Sixty a year of a small rack, on which the setter hangs test pieces inside a sorting cell.

It sits on the front edge of a 12 mm thick arm that leans forward by 11°. The arm has two M4 threads, 50 mm apart along that edge. Take the line through them as x = 0 and the point midway as the datum. The rack reaches out to one side.

It must take three hooks with shanks up to 10 mm wide, at x = 31, 67 and 103 mm, each movable by 40 mm up and down. Two small ledges close it, one above and one below, 80 mm apart. Each has two screw holes for M4, at x = 49 and 85 mm.

All that hangs on it weighs 1 kg at most. The hall is dry.

The load is about 10 N, so the ledges' screws decide the thickness, not strength. They enter the plate's long edges, and an M4 thread in 8 mm leaves 2 mm of metal on either side.

The plate is 130 x 80 x 8 mm aluminium, laser-cut with its slots, then drilled and tapped, and powder-coated. It extends 8 mm past the arm's screw line, which gives the two 4.5 mm holes an edge.

Three upright slots, 12 mm wide and 52 mm long, take the hooks with 2 mm of play and 42 mm of travel. They leave 14 mm of plate above and below. The webs between them are 24 mm wide, and the ledges' threads lie on the webs' centrelines. With their core holes they are under 10 mm deep, so they would stay clear of the slots' ends too.

The model, in build123d:

```python
"""Fixture plate."""

import math
from functools import cache
from build123d import *

PITCH = {3: 0.5, 4: 0.7, 5: 0.8, 6: 1, 8: 1.25, 10: 1.5, 12: 1.75, 16: 2}
CLEAR = {3: 3.4, 4: 4.5, 5: 5.5, 6: 6.6, 8: 9, 16: 17.5}
FIXTURE_W, FIXTURE_PLATE_H, FIXTURE_T, FIXTURE_SLOT_PITCH, FIXTURE_SCREWS = 130, 80, 8, 36, 50
FIXTURE_THREAD = 7.5
CUT = Mode.SUBTRACT
ORIGIN = [(0, 0)]


def pad(length, width, z0, z1, points=ORIGIN, r=0, plane=Plane.XY, mode=Mode.ADD, taper=0):
    """Rectangles round the points, extruded from z0 to z1."""
    with BuildSketch(plane.offset(z0)) as outline:
        with Locations(*points):
            RectangleRounded(length, width, r) if r else Rectangle(length, width)
    extrude(outline.sketch, abs(z1 - z0), dir=plane.z_dir * math.copysign(1, z1 - z0), mode=mode, taper=taper)


def block(x0, x1, y0, y1, z0, z1, r=0, mode=Mode.ADD):
    pad(x1 - x0, y1 - y0, z0, z1, [((x0 + x1) / 2, (y0 + y1) / 2)], r, mode=mode)


def boss(diameter, z0, z1, points=ORIGIN, plane=Plane.XY, mode=Mode.ADD):
    with BuildSketch(plane.offset(z0)) as outline:
        with Locations(*points):
            Circle(diameter / 2)
    extrude(outline.sketch, abs(z1 - z0), dir=plane.z_dir * math.copysign(1, z1 - z0), mode=mode)


def bore(diameter, z0, z1, points=ORIGIN, plane=Plane.XY):
    boss(diameter, z0, z1, points, plane, CUT)


def tap(size, z0, z1, points=ORIGIN, plane=Plane.XY):
    """Blind threads from z0 to z1, with the core drilled three pitches further."""
    bore(size, z0, z1, points, plane)
    bore(size - PITCH[size], z1, z1 + math.copysign(3 * PITCH[size], z1 - z0), points, plane)


def slots(length, width, z0, z1, points, angle=0, plane=Plane.XY):
    with BuildSketch(plane.offset(z0)) as outline:
        with Locations(*points):
            SlotCenterToCenter(length, width, angle)
    extrude(outline.sketch, z1 - z0, dir=plane.z_dir, mode=CUT)


LEDGE_X = FIXTURE_W / 2 + 2
LEDGE_HOLES = [(LEDGE_X + u * FIXTURE_SLOT_PITCH / 2, FIXTURE_T / 2) for u in (-1, 1)]


@cache
def make_fixture_plate():
    """A slotted rack; x runs from the arm's screw line toward the free end, and z = 0 lies on the arm."""
    with BuildPart() as plate:
        block(-8, FIXTURE_W - 8, -FIXTURE_PLATE_H / 2, FIXTURE_PLATE_H / 2, 0, FIXTURE_T, 3)
        slots(40, 12, 0, FIXTURE_T, [(LEDGE_X + k * FIXTURE_SLOT_PITCH, 0) for k in (-1, 0, 1)], 90)
        bore(CLEAR[4], 0, FIXTURE_T, [(0, v * FIXTURE_SCREWS / 2) for v in (-1, 1)])
        for v in (-1, 1):
            tap(4, v * FIXTURE_PLATE_H / 2, v * (FIXTURE_PLATE_H / 2 - FIXTURE_THREAD), LEDGE_HOLES, Plane.XZ)
    return plate.part


result = make_fixture_plate()
```
